- One of two ears under a steel carrier plate. They hold the fore-and-aft pin on which a tugger's axle block rocks by about 4°.
- Datum: the pin's axis, and the axle's middle along it.
- The pin is 11.97 mm in diameter and must fit the ear without rattling.
- The carrier plate's underside is 23 mm above the pin.
- The block's bush flanges end 18 mm from the middle. A motor's case begins at 32 mm, and the pin's head needs 2.5 mm outside the ear.
- Load on each ear: up to 710 N vertically, and 240 N along the pin when the wheels pull.
- Yearly need: 120.

The 240 N along the pin bends the ear about its root, 23 mm up, so the ear widens from 26 mm at the foot to 40 mm at the plate. At 8 mm thick the root sees 240 x 23/427 = 13 MPa. Beside the hole, 710 N on 154 mm² is under 5 MPa.

It stands from 18.4 to 26.4 mm from the middle. That gives the bush flange 0.4 mm of play and leaves room for the pin's head before the motor. The foot ends 14 mm below the axis, with 8 mm of metal under the hole and corners rounded to 8 mm.

The shape is flat, so it is laser cut from S235 plate, which welds well to the carrier. The 12 mm hole is drilled and reamed to H7 only after welding, through both ears in line; otherwise the pin would bind.

The part in OpenSCAD (millimetres):

```openscad
// Carrier lug. The origin lies on the pin's axis in the ear's inner face, 18.4 from the axle's middle; z runs outward along the pin, and y points up to the carrier plate.

$fn = 96;

ROCKER_Z = 100;
LUG_T = 8;
CARRIER_Z = 123;

rise = CARRIER_Z - ROCKER_Z;
corner_r = 8;
pin_d = 12;
eps = 0.01;

// The lower corners are round, the upper ones sharp.
module outline() {
    hull() {
        offset(r = corner_r) offset(delta = -corner_r)
            polygon([[-20, rise], [-13, -14], [13, -14], [20, rise]]);
        polygon([[-20, rise], [0, 0], [20, rise]]);
    }
}

difference() {
    linear_extrude(LUG_T) outline();
    translate([0, 0, -eps]) cylinder(d = pin_d, h = LUG_T + 2 * eps);
}
```
